This swinging piece presses a 4 mm silicone tube onto a pump's eight rollers, 45° apart, and closes it to 1.6 mm; from the rotor's axis on the bracket's face (x right, y up, z forward), the rollers sweep a radius of 16.5 mm from z 5.5 to 19.9, beside a rear disc of the same radius from z 0.5 to 5.1, on which the piece must land if no tube is in. It turns on a 4.93 mm pillar at (-8.25, -25.6), 21.8 mm high with a foot 8 mm wide and 1 mm high, under a countersunk head 6.72 mm wide that ends at z 23.2. At the top, a 5 mm rod from a post at (7.5, 28.3) passes leftwards at z 12.2, rising 3°, and its 9 mm collar with a conical nose presses the piece at about x -8 with up to 17 N and must hold the rod down until drawn back 1.5 to 2 mm; allow for 50 N sideways there, ethanol, low weight and 1,000 a year.

The outline is one profile, so I mill it from 22 mm thick 6061-T6, with track and pivot bore in one set-up, and hard anodise it where tube and collar rub.

The track's radius is 16.5 + 1.6 = 18.1 mm. It covers about 148°, so three rollers are always on it, with 6.9 mm of metal behind its middle. Along the rear 3 mm a land stands in to 17.3 mm. Without a tube it meets the disc after 0.8 mm, while the track is still clear of the rollers.

The top is a fork 3 mm thick, with a 6 mm slot for the 5 mm rod. Its outer side is hollowed to an 8 mm radius, and the tips curl over the collar, which must go back 1.8 mm to pass them.

The lug has a 5 mm bore right through and a 7 mm countersink, so the screw's head doesn't clamp it. The inner corner beside the lug has a 4.5 mm radius for a stout cutter.

CAD program (OpenSCAD, mm):

```openscad
// Shoe. x and y count from the rotor's axis, z from the shoe's rear face, which is 1.2 mm in front of the bracket's face.

$fn = 96;

BREAK = 0.3;
DISC_D = 33;
TUBE_D = 4;
TUBE_BORE = 2;
CLOSED = 0.8;
SHOE_W = 22;
BACK_X = -25;
BACK_R = 2.5;
SLOPE = 36;
TRACK_R = DISC_D / 2 + CLOSED * (TUBE_D - TUBE_BORE);
LAND_R = 17.3;  // without a tube this land stops the shoe on the rear disc, so that the bolt stays latched
LAND_W = 3;
LUG_X = -8.25;
LUG_W = 9.5;
LUG_Y = -30;
LUG_R = 1.5;
TRACK_END_R = 1;
NECK_R = 4.5;
PIVOT = [LUG_X, -25.6];
PIVOT_SINK = 7;
FORK_X = -5;
FORK_T = 3;
FORK_TOP = 34.6;
FORK_SLOT = 6;
TIP_R = 2.5;
CURL_R = 1.5;
HOLLOW_Y = 28.6;  // the collar's seat
HOLLOW_R = 8;
PIVOT_D = 5;
POST = [7.5, 28.3];
eps = 0.01;

// Points of an arc about c, from angle a to angle b
function arc(c, r, a, b) =
    let (n = ceil(abs(b - a) * $fn / 360))
    [for (i = [0:n]) let (t = a + (b - a) * i / n) c + r * [cos(t), sin(t)]];

// Back, pivot lug, track and fork; the fork's tips curl over the collar and keep the bolt latched.
module shoe_outline(track_r) {
    hollow = [FORK_X - FORK_T - HOLLOW_R, HOLLOW_Y];
    foot = hollow + HOLLOW_R * [sin(SLOPE), -cos(SLOPE)];
    back_y = foot.y - (foot.x - BACK_X) * tan(SLOPE);
    left = LUG_X - LUG_W / 2;
    right = LUG_X + LUG_W / 2;
    neck_y = -back_y - (left - BACK_X) * tan(SLOPE);

    // centres of the corner arcs
    bend = tan((90 - SLOPE) / 2);
    back = [BACK_X + BACK_R, back_y - BACK_R * bend];
    neck = [left - NECK_R, neck_y - NECK_R * bend];
    end_r = track_r + TRACK_END_R;
    low_x = right - TRACK_END_R;
    high_x = FORK_X - TRACK_END_R;
    low_end = [low_x, -sqrt(pow(end_r, 2) - pow(low_x, 2))];
    high_end = [high_x, sqrt(pow(end_r, 2) - pow(high_x, 2))];
    curl_y = FORK_TOP - CURL_R;
    curl = [hollow.x + sqrt(pow(HOLLOW_R + CURL_R, 2) - pow(curl_y - hollow.y, 2)), curl_y];

    low_a = 360 + atan2(low_end.y, low_end.x);
    high_a = atan2(high_end.y, high_end.x);
    curl_a = atan2(curl.y - hollow.y, curl.x - hollow.x);

    polygon(concat(
        arc(back, BACK_R, 90 + SLOPE, 180),
        arc([back.x, -back.y], BACK_R, 180, 270 - SLOPE),
        arc(neck, NECK_R, 90 - SLOPE, 0),
        arc([left + LUG_R, LUG_Y + LUG_R], LUG_R, 180, 270),
        arc([right - LUG_R, LUG_Y + LUG_R], LUG_R, 270, 360),
        arc(low_end, TRACK_END_R, 0, low_a - 180),
        arc([0, 0], track_r, low_a, high_a),
        arc(high_end, TRACK_END_R, 180 + high_a, 360),
        arc([FORK_X - TIP_R, FORK_TOP - TIP_R], TIP_R, 0, 90),
        arc(curl, CURL_R, 90, 180 + curl_a),
        arc(hollow, HOLLOW_R, curl_a, SLOPE - 90)
    ));
}

module fork_slot() {
    hull()
        for (y = [POST[1], 2 * FORK_TOP - POST[1]])
            translate([BACK_X, y, SHOE_W / 2])
                rotate([0, 90, 0])
                    cylinder(h = -BACK_X, d = FORK_SLOT);
}

module pivot_hole() {
    sink_r = PIVOT_SINK / 2;
    break_r = PIVOT_D / 2 + BREAK;
    translate([PIVOT.x, PIVOT.y, 0]) {
        translate([0, 0, -eps])
            cylinder(h = SHOE_W + 2 * eps, d = PIVOT_D);
        translate([0, 0, SHOE_W - sink_r])
            cylinder(h = sink_r + eps, r1 = 0, r2 = sink_r + eps);
        translate([0, 0, -eps])
            cylinder(h = break_r + eps, r1 = break_r + eps, r2 = 0);
    }
}

difference() {
    union() {
        linear_extrude(SHOE_W) shoe_outline(TRACK_R);
        linear_extrude(LAND_W) shoe_outline(LAND_R);
    }
    fork_slot();
    pivot_hole();
}
```
